- Stops a welded upper wishbone from racking when its wheel is pushed forward or back.
- The wishbone has two legs of 20 mm square S355 tube with 2 mm corners, their inner sides 115 mm apart. A cross tube joins their outer ends.
- Datum: the middle of the cross tube's inner side, in the plane of the legs. The pivots lie 120 mm behind it.
- The ball joint is on the cross tube, 37.5 mm off the middle, and takes up to 320 N fore and aft.
- A coil-over passes between the legs. It needs an oval 44 mm across and 62 mm along the legs, centred 20.5 mm to the other side and 73 to 80 mm behind the datum.
- Used on left and right wishbones.
- Stones and mud.
- Yearly need: 80.

Without a brace, the two corners of the frame would carry the push in bending: 320 / 2 x 0.12 = 19 N m each, straight through the welds. A diagonal at each corner makes triangles instead. The coil-over needs the middle, so a full plate is out.

Both diagonals are cut as one V from 3 mm S355, the same steel as the tubes. One piece is easier to place than two loose strips, and it welds to the cross tube over 45 mm in the middle.

The arms run at 45 degrees and are 14 mm wide. They reach the legs up to 52 mm behind the cross tube, where each has 17 mm of edge to weld. The inner edge of the V stays clear of the spring's oval over the whole travel.

The V is symmetrical, so the same piece serves left and right although the spring stands off the middle. Laser cutting gives the shape directly, with no bends.

CAD program (CadQuery, mm):

```python
"""Wishbone brace. A V from both legs to the middle of the cross tube, which lies on y = 0."""

import math
import cadquery as cq

LEG_X = (420, 555)
LEG = 20
BRACE_T, BRACE_W, BRACE_REACH = 3, 12, 52

half, run = (LEG_X[1] - LEG_X[0] - LEG) / 2, BRACE_W * math.sqrt(2)
crotch = (half - BRACE_REACH + 5, -8)
side = [(half - BRACE_REACH + run, 0), (half, run - BRACE_REACH), (half, -BRACE_REACH), (half - 3, -BRACE_REACH), crotch]

result = (
    cq.Workplane("XY")
    .polyline(side + [(-x, y) for x, y in side[::-1]])
    .close()
    .extrude(BRACE_T / 2, both=True)
    .edges("|Z")
    .edges(
        cq.selectors.BoxSelector(
            (-crotch[0] - 1, crotch[1] - 1, -BRACE_T),
            (crotch[0] + 1, crotch[1] + 1, BRACE_T),
        )
    )
    .fillet(4)
)
```
